This shaft is the output of a small belt reducer that moves one axis of a laboratory robot. Each robot has two, so 1,600 a year.

Positions are along the axis, from the outer face of the reducer's housing:
- Two ball bearings of 6 mm bore, pressed on, with inner rings from -1 to 4 and from 28 to 33 mm.
- A toothed wheel of 6 mm bore from -10 to -1 mm, held by an M3 set screw at -6.3.
- An output wheel of 6 mm bore from 33 to 52.5 mm, its M3 set screw at 39 and its teeth centred at 48.5. Both screws come from the same side.

Walls stand at -12.5 and 56 mm. The peak torque is 0.7 N m, and the output wheel is pulled sideways with up to 150 N. It turns at 500 rpm, starting and reversing all day in dry indoor air.

Every neighbour has a 6 mm bore, so the shaft can be one plain diameter with no shoulders. I saw it from bright 303 bar, face and chamfer the ends, mill the flats and grind the outside last. Grinding gives the bearing fit and removes the burrs of the flats.

The side pull acts 18 mm from the middle of the nearer bearing: 150 × 18 = 2,700 N mm, which is 127 MPa in a 6 mm round. The torque adds only 17 MPa of shear. The shaft turns under this pull, so the bending reverses with each turn. That is acceptable for 303, whose fatigue limit, like its yield, is about 240 MPa.

The length is 62.5 mm, from -10 to 52.5, flush with both wheels. Under each set screw is a flat 5 mm long and 0.5 mm deep. It gives the screw a face to bear on, and keeps its mark below the round so the wheel can still be drawn off. Both flats face the same way, so one clamping mills them. The ends have 0.4 mm chamfers to enter the bearings.

The model, in OpenSCAD:

```openscad
// Drive shaft.

$fn = 96;

SHAFT_D = 6;
SHAFT_Z = [-10, 52.5];
SHAFT_FLAT = 2.5;
SHAFT_CHAMFER = 0.4;
FLAT_LENGTH = 5;
HUB_SCREW_Z = 39;
STAGE_Z = -6.3;

// A round bar along Z over the span, chamfered at both ends.
module rod(d, span, chamfer) {
    r = d / 2;
    rotate_extrude()
        polygon([
            [0, span[0]],
            [r - chamfer, span[0]],
            [r, span[0] + chamfer],
            [r, span[1] - chamfer],
            [r - chamfer, span[1]],
            [0, span[1]]
        ]);
}

module drive_shaft() {
    difference() {
        rod(SHAFT_D, SHAFT_Z, SHAFT_CHAMFER);
        for (z = [STAGE_Z, HUB_SCREW_Z])
            translate([-SHAFT_D / 2, SHAFT_FLAT, z - FLAT_LENGTH / 2])
                cube([SHAFT_D, SHAFT_D - SHAFT_FLAT, FLAT_LENGTH]);
    }
}

drive_shaft();
```
